The base of a 400 kg handling arm stands on eight M20 floor anchors at (±320, ±270) and (±270, ±320) mm from the turning axis; 112 mm above the floor it takes a reducer with a 470 mm spigot, 28 mm long, and 24 M12 screws on a 520 mm circle, and at height 80 a cable tube with a 100 mm spigot and four M6 on 120 mm. At x = −475 a stop lever, its underside at height 312, swings 38° each way on a pin with a 36 mm shank and meets a buffer 50 mm behind it, with 31 kN on the buffer and 70 kN on the pin. Six lines run to the tube from a connector panel on the face y = 110 (M6 at x −540 and −376, heights 28 and 162), a battery hatch closes the face x = −556 (M6 at y ±90, heights 24 and 116), the tilting moment is about 25 kN m, and we build 300 a year in dry halls. A 2.5 mm O-ring seals the reducer in the mouth of its seat, and an M10 plug at x = 0 on the +y side closes its grease outlet. The pointer for the turning axis's zero takes two M5 at (−436, ±13) and height 288, the lever's return spring an M5 at (−536, 0) and height 252, each buffer's stud an M8, and the earth lead an M6 inside the box.

The base is a stiff block with a cable room inside, so I cast it in grey iron; 300 a year carries the pattern and cores.

The foot is 770 mm square and 40 mm thick. The arm turns all round, and 25 kN m of tilt pulls hardest over a corner, where two anchors stand 0.417 m out: they see about 25 × 0.417 / 0.70 = 15 kN each, well within an M20. The reducer's screws see 4 × 25 / (24 × 0.52) = 8 kN.

Under the reducer a 16 mm deck carries the cable tube and leaves room for the lines to pass below it. They come from a rear box with 18 mm walls, windowed on the side for the panel and at the back for the hatch.

The same box rises into the stop's post. The pin gets a bore 45 mm deep in a solid boss, and the post's inner faces are angled so that the lever's tail meets each buffer squarely at 38°. The underside, reducer seat and holes are milled; the outside is painted.

CAD program (build123d, mm):

```python
"""Base."""

import math
from collections import namedtuple
from functools import cache
from build123d import *

WAY = {"+X": (1, 0, 0), "-X": (-1, 0, 0), "+Y": (0, 1, 0), "-Y": (0, -1, 0), "+Z": (0, 0, 1), "-Z": (0, 0, -1)}
PITCH = {3: 0.5, 4: 0.7, 5: 0.8, 6: 1, 8: 1.25, 10: 1.5, 12: 1.75, 16: 2, 20: 2.5, 24: 3}
CLEARANCE = {3: 3.4, 4: 4.5, 5: 5.5, 6: 6.6, 8: 9, 10: 11, 12: 13.5, 16: 17.5, 20: 22}
COUNTERBORE = {6: 11, 8: 15, 10: 18, 12: 20, 16: 26, 20: 33}
LEAD = 1            # lead-in chamfer of seats and spigots
SEAL_LEAD = 3.5     # chamfer that squeezes an O-ring by 18 %
RIM = 1.5           # round or chamfer at the rim of a milled pad, where a hand meets it
DRAFT = 1           # degrees, of cast walls; the castings' inside corners get R3 on the pattern
Holes = namedtuple("Holes", "kind face level points size depth sink through")
Seat = namedtuple("Seat", "face level at steps lead")  # a stepped bore: steps are (diameter, depth)


def tapped(face, level, points, m, depth, through=False):
    return Holes("tap", face, level, points, m, depth, 0, through)


def clear(face, level, points, m, depth, sink=0):
    return Holes("clear", face, level, points, m, depth, sink, True)


def drilled(face, level, points, d, depth, through=True):
    return Holes("drill", face, level, points, d, depth, 0, through)


def grease_way(face, level, at, depth, d=6):
    """The thread of a flush plug, and the passage behind it."""
    return [tapped(face, level, [at], 10, 13), drilled(face, level, [at], d, depth)]


def polar(r, angle, at=(0, 0)):
    return at[0] + r * math.cos(math.radians(angle)), at[1] + r * math.sin(math.radians(angle))


def circle_of(d, angles, at=(0, 0)):
    """Points on a pitch circle: at the given angles, or so many evenly spaced and straddling the first axis."""
    if isinstance(angles, int):
        angles = [(k + 0.5) * 360 / angles for k in range(angles)]
    return [polar(d / 2, a, at) for a in angles]


def quarters(*angles):
    return [a + q for q in (0, 90, 180, 270) for a in angles]


def corners_of(u, v, at=(0, 0)):
    return [(at[0] + a * u, at[1] + b * v) for a, b in ((1, 1), (-1, 1), (-1, -1), (1, -1))]


def box(u0, v0, u1, v1, r=0):
    return [(u0, v0, r), (u1, v0, r), (u1, v1, r), (u0, v1, r)]


def both_sides(half):
    """Closes an outline that is symmetric about u = 0."""
    return half + [(-c[0], *c[1:]) for c in reversed(half)]


BUFFER = (40, 14, 8, 12)   # diameter, height, stud, its length
FOOT, FOOT_T = 385, 40
FOOT_OUTLINE = [(FOOT, FOOT, 14), (208, FOOT, 14), (150, 290), (290, 150), (FOOT, 208, 14)]
BASE_DISC, BASE_RING, BASE_TOP, BASE_DECK = 720, 574, 112, 80
BASE_REAR, BASE_HALF, BASE_WALL = -556, 110, 18
BASE_BOX = [(BASE_REAR, 8), (-240, 8), (-240, 172), (-422, 172, 10), (-424, 252, 4), (BASE_REAR + 5, 252)]
BASE_POST, POST_INSIDE, POST_FLOOR = [(BASE_REAR + 5, 240), (-452, 240), (-454, 340, 5), (-520, 340, 5), (-522, 308, 4), (BASE_REAR + 6.5, 298, 4)], 72, 296
BASE_PADS = {"+Y": [(-550, 18), (-350, 18), (-350, 42), (-300, 42), (-300, 170), (-550, 170)], "-X": box(-102, 12, 102, 128)}   # the seats of panel and hatch
BASE_DISH = [(298, 30, 4), (344, 30, 4), (346, 42), (296, 42)]
BASE_ROOM = [(BASE_REAR + BASE_WALL, 26, 8), (-180, 26), (-180, 64), (-304, 64, 6), (-304, 154, 12), (-442, 154, 12), (-442, 234, 12), (BASE_REAR + BASE_WALL + 4, 234, 12)]
PANEL_AT, PANEL_WINDOW = (-425, 106), [(-528, 40, 8), (-388, 40, 4), (-378, 50, 4), (-316, 50, 8), (-316, 150, 4), (-528, 150, 8)]   # the connectors face +Y
HATCH_AT, HATCH_WINDOW = (0, 70), box(-70, 34, 70, 106, 12)
LEVER_AT = (-475, 0)
LEVER_Z = 312
LEVER_SHANK = 36
LEVER_SWING = 38
LEVER_TAIL, LEVER_HIT, LEVER_BUFFER_Z = 20, 50, 320   # the tail's half width, and how far behind the pin it meets the buffer
LEVER_STOPS = {side: tapped(face, side * (LEVER_TAIL + BUFFER[1]) + y, [(x - LEVER_HIT, LEVER_BUFFER_Z)], 8, 16)   # each in a frame that is turned as the lever then is
               for face, side in (("+Y", -1), ("-Y", 1)) for x, y in [polar(LEVER_AT[0], side * LEVER_SWING)]}
POST_FACE = [polar(LEVER_TAIL + BUFFER[1], 90 - LEVER_SWING, polar(-run, -LEVER_SWING)) for run in (LEVER_HIT + 23, LEVER_HIT - 22)]   # the buffer's seat, from the pin
POST_GAP = [(LEVER_AT[0] + x, y) for y, x in both_sides([(POST_FACE[0][1], -100), *(p[::-1] for p in POST_FACE), (66, 40)])]
LEVER_BOSS = [(-444, -34, 14), (-444, 34, 14), (-511, 34, 33), (-511, -34, 33)]
LEVER_SPRING_AT = -61
SPRING_THREAD = tapped("+Z", BASE_BOX[-1][1], [(LEVER_AT[0] + LEVER_SPRING_AT, 0)], 5, 10)
POINTER_Z = 288
POINTER_BOLTS = [(-436, -13), (-436, 13)]
ANCHORS = clear("+Z", FOOT_T, corners_of(320, 270) + corners_of(270, 320), 20, FOOT_T, 1)
TURN_CASE_BOLTS = circle_of(520, 24)
TURN_SPIGOT = 470
TUBE_BOLTS = circle_of(120, 4)
PANEL_BOLTS, HATCH_BOLTS = corners_of(82, 67, (-33, 11)), corners_of(90, 46)
BASE_SEATS = [Seat("+Z", BASE_TOP, (0, 0), [(TURN_SPIGOT, BASE_TOP - BASE_DECK), (100, 48)], SEAL_LEAD), Seat("+Z", LEVER_Z, LEVER_AT, [(LEVER_SHANK, 45)], LEAD)]
BASE_JACKS = drilled("+Z", FOOT_T, corners_of(355, 355), 8.5, FOOT_T)
BASE_TOOLING = drilled("+Z", FOOT_T - 4, corners_of(72, 368) + corners_of(24, 368), 8.5, FOOT_T - 12)
BASE_HOLES = [ANCHORS, tapped("+Z", BASE_TOP, TURN_CASE_BOLTS, 12, 25), tapped("+Z", BASE_DECK, TUBE_BOLTS, 6, 16, True)]
BASE_EARTH = tapped("+Y", BASE_WALL - BASE_HALF, [(-505, 130)], 6, 11)
BASE_OUTLET = grease_way("+Y", BASE_RING / 2 + 1, (0, BASE_DECK + 5), 56)
BASE_SIDE_HOLES = [tapped("+Y", BASE_HALF, [(PANEL_AT[0] + u, PANEL_AT[1] - v) for u, v in PANEL_BOLTS], 6, 12), tapped("-X", BASE_REAR, [(u, HATCH_AT[1] + v) for u, v in HATCH_BOLTS], 6, 12),
                   BASE_EARTH, *BASE_OUTLET, tapped("+Z", POINTER_Z, POINTER_BOLTS, 5, 12), SPRING_THREAD]


def spot(face, level, at=(0, 0)):
    point = list(at)
    point.insert("XYZ".index(face[-1]), level)
    return Vector(*point)


def on(face, level=0, at=(0, 0), turn=0):
    """The place on a face, with its z looking out of the face."""
    return Plane(spot(face, level, at), (0, 1, 0) if face[-1] == "X" else (1, 0, 0), WAY[face]).location * Rot(0, 0, turn)


def eased(corners):
    """An outline as a list of (point, middle): middle lies on the arc that leads to the point, or is None on a straight."""
    path = []
    for k, corner in enumerate(corners):
        here, r = Vector(*corner[:2]), corner[2] if len(corner) > 2 else 0
        back, ahead = ((Vector(*corners[i % len(corners)][:2]) - here).normalized() for i in (k - 1, k + 1))
        half = math.radians(back.get_angle(ahead)) / 2
        leg = -r if r <= 0 else r / math.tan(half)
        path.append((here + back * leg, None))
        if r:
            path.append((here + ahead * leg, here + (back + ahead).normalized() * (r / math.sin(half) - r) if r > 0 else None))
    return [((p.X, p.Y), m and (m.X, m.Y)) for p, m in path]


def sketch(axis, level, corners):
    """The face inside an outline, square to an axis."""
    path = [(spot(axis, level, p), m and spot(axis, level, m)) for p, m in eased(corners)]
    return Face(Wire([Edge.make_three_point_arc(a, m, b) if m else Edge.make_line(a, b) for (a, _), (b, m) in zip(path[-1:] + path, path) if (b - a).length > 1e-6]))


def section(corners):
    """A half section (radius, z), to be revolved about Z."""
    return sketch("Y", 0, corners)


def slab(axis, corners, a, b, edge=0):
    """An outline extruded between two levels, its two rims rounded by edge."""
    with BuildPart() as part:
        extrude(sketch(axis, min(a, b), corners), abs(b - a), WAY["+" + axis])
        if edge:
            ends = part.faces().sort_by(getattr(Axis, axis))
            fillet(ends[0].edges() + ends[-1].edges(), edge)
    return part.part


def spun(face, corners, at=(0, 0), level=0, arc=360, turn=0):
    """A half section revolved about the axis that stands on a face."""
    with BuildPart() as part:
        revolve(section(corners), Axis.Z, arc)
    return part.part.moved(on(face, level, at, turn))


def tapered(axis, corners, a, b, edge=0, true=None):
    """A slab with draft: it narrows from level a to level b, where its rim is rounded by edge. The outline holds at a, or at the level true."""
    way = WAY["-+"[b > a] + axis]
    with BuildPart() as part:
        extrude(sketch(axis, a, corners), abs(b - a), way)
        draft(part.faces().sort_by(Axis((0, 0, 0), way))[1:-1], Plane(spot(axis, a if true is None else true), z_dir=way), DRAFT)
        if edge:
            fillet(part.faces().sort_by(Axis((0, 0, 0), way))[-1].edges(), edge)
    return part.part


def inset(length):
    """How far a wall with draft falls back over a length."""
    return abs(length) * math.tan(math.radians(DRAFT))


def boss(axis, d, a, b, at=(0, 0), edge=0, root=0):
    """A drum with draft, of diameter d at level a; edge and root round its rims at b and at a."""
    return spun("+" + axis, [(0, a), (d / 2, a, root), (d / 2 - inset(b - a), b, edge), (0, b)], at)


def cut(*solids):
    add(list(solids), mode=Mode.SUBTRACT)


def tap_drill(m):
    return round(m - PITCH[m] + 0.01, 1)


def hole_steps(holes):
    """(diameter, depth) of each step of a hole."""
    if holes.kind == "clear":
        return ([(COUNTERBORE[holes.size], holes.sink)] if holes.sink else []) + [(CLEARANCE[holes.size], holes.depth)]
    if holes.kind == "tap" and not holes.through:
        return [(holes.size, holes.depth), (tap_drill(holes.size), holes.depth + 2 * PITCH[holes.size])]
    return [(holes.size, holes.depth)]


def stepped(steps, lead=0):
    """The half section of a stepped bore below z = 0."""
    corners, top = [(0, 0)], 0
    for d, depth in steps:
        corners += [(d / 2 + lead, 0), (d / 2, -lead)] if lead and not top else [(d / 2, top)]
        corners.append((d / 2, top := -depth))
    return corners + [(0, top)]


def drill(*patterns):
    shapes = [(spun("+Z", stepped(hole_steps(holes))), holes) for holes in patterns]
    if shapes:
        cut(*(hole.moved(on(holes.face, holes.level, at)) for hole, holes in shapes for at in holes.points))


def bore(*seats):
    if seats:
        cut(*(spun(seat.face, stepped(seat.steps, seat.lead), seat.at, seat.level) for seat in seats))


def machined(casting, seats, patterns, milled=()):
    """A casting with its seats bored, its holes drilled, and its grooves and flats milled."""
    with BuildPart() as part:
        add(casting)
        bore(*seats)
        drill(*patterns)
        if milled:
            cut(*milled)
    return part.part


@cache
def base_casting():
    top = BASE_POST[2][1]
    with BuildPart() as part:
        revolve(section([(0, 0), (BASE_DISC / 2, 0), (BASE_DISC / 2 - inset(FOOT_T), FOOT_T - 2, 5), (BASE_RING / 2 + 1.4, FOOT_T - 2, 8), (BASE_RING / 2, BASE_TOP, RIM), (0, BASE_TOP)]), Axis.Z)
        cut(spun("+Z", BASE_DISH))
        foot = tapered("Z", FOOT_OUTLINE, 0, FOOT_T)
        add([foot.rotate(Axis.Z, a) for a in quarters(0)])
        add([tapered("Z", box(292, -215, FOOT - 6, 215, 8), 0, FOOT_T - 4).rotate(Axis.Z, a) for a in (90, 270)])
        add(tapered("Z", box(350, -60, FOOT, 60, 8), 0, FOOT_T - 4))
        trunk = slab("Y", BASE_BOX, -BASE_HALF, BASE_HALF) + slab("Y", BASE_POST, -BASE_HALF, BASE_HALF)
        add(trunk & tapered("Z", box(-600, -BASE_HALF, -200, BASE_HALF), 0, top))
        cut(tapered("Z", POST_GAP, top + 1, POST_FLOOR, true=LEVER_BUFFER_Z), tapered("Z", box(-600, -POST_INSIDE + 2, -514, POST_INSIDE - 2), top + 1, BASE_BOX[-1][1], true=POST_FLOOR))
        add([slab("Y", BASE_PADS["+Y"], BASE_HALF - 8, BASE_HALF), slab("X", BASE_PADS["-X"], BASE_REAR, BASE_REAR + 8)])
        add([tapered("Z", LEVER_BOSS, 240, LEVER_Z), tapered("Z", box(-456, -23, -426, 23, 4), 240, POINTER_Z)])
        cut(boss("Z", BASE_RING + 11, 200, BASE_TOP))
        cut(boss("Z", 480, -1, BASE_DECK - 16), *(slab("X", box(-85, -10, 85, 8, 6), 0, 400).rotate(Axis.Z, a) for a in (90, 270)))
        cut(slab("Y", BASE_ROOM, BASE_WALL - BASE_HALF, BASE_HALF - BASE_WALL), slab("X", HATCH_WINDOW, BASE_REAR - 1, BASE_REAR + 30), slab("Y", PANEL_WINDOW, 0, BASE_HALF + 1))
    return part.part


studs = [spun("+Z", stepped(hole_steps(holes))).moved(Rot(0, 0, -side * LEVER_SWING) * on(holes.face, holes.level, holes.points[0])) for side, holes in LEVER_STOPS.items()]

result = machined(base_casting(), BASE_SEATS, [*BASE_HOLES, BASE_JACKS, BASE_TOOLING, *BASE_SIDE_HOLES], studs)
```
